The charging column stands on three channel skids of 4 mm mild steel S235. Removable covers, 1.5 mm thick, close their front and rear ends, and come off whenever a fork truck has to get in. We need the piece in each skid end that a cover is screwed to.

Heights are from the skid's underside. The skid's flanges lie at 0 to 4 and 90 to 94 mm. Each cover brings two M8 x 12 button screws to a skid end, one above the other at 15.5 and 70.5 mm. On the outer skids the flanges stop 15 mm to one side of the screws' line. The cover's inner face must rest on your part.

A cover weighs about 0.9 kg and hangs on three skid ends: 0.9 x 9.81 / 3 = 3 N each. Nobody can hold a nut behind a fitted cover. The place is outdoors, close to wet ground. Quantity: 6,000 a year.

The load is only 3 N, so the screws decide this part. They go in from outside with no hand behind them, so the tab carries the threads itself.

It is a flat plate, 28 x 86 x 4 mm, laser cut from mild steel S235. That is the skids' own steel and thickness, so it welds to them readily and is powder coated with them against the wet. The threads must be plugged while the powder goes on, or the screws won't enter. That leaves bare steel in them, so the screws are greased each time they go in.

- **Height 86:** it fills the space between the flanges, 90 - 4, and can be welded along both ends.
- **Width 28:** half of that is 14 mm, within the 15 mm that the outer skids' flanges offer there. Each hole keeps 10 mm of steel on either side.
- **Thickness 4:** an M8 thread with a pitch of 1.25 mm gets 4 / 1.25 = 3.2 turns. A 2 mm plate would give 1.6, too few for screws that are undone again and again.

The two M8 threads sit 11.5 and 66.5 mm above the tab's lower edge.

CAD program (OpenSCAD, mm):

```openscad
// Cover tab, lying flat: y is the height above the skid's underside, z = 0 the cover's outer face.

$fn = 96;

THIN = 1.5;
THICK = 3;
PLINTH = 97;
COVER_SCREW_Z = [15.5, 70.5];
SKID_T = 4;
SKID_HIGH = PLINTH - THICK;

function span(middle, size) = [middle - size / 2, middle + size / 2];

module block(x, y, z) {
    translate([x[0], y[0], z[0]])
        cube([x[1] - x[0], y[1] - y[0], z[1] - z[0]]);
}

// Holes that run from each place against its z, as a screw does.
module drill(places, d, depth) {
    for (p = places)
        translate([p[0], p[1], -depth])
            cylinder(d = d, h = depth);
}

COVER_HOLES = [for (z = COVER_SCREW_Z) [0, z]];

module tab() {
    difference() {
        block(span(0, 28), [SKID_T, SKID_HIGH - SKID_T], [-THIN - SKID_T, -THIN]);
        drill(COVER_HOLES, 8, 10);
    }
}

tab();
```
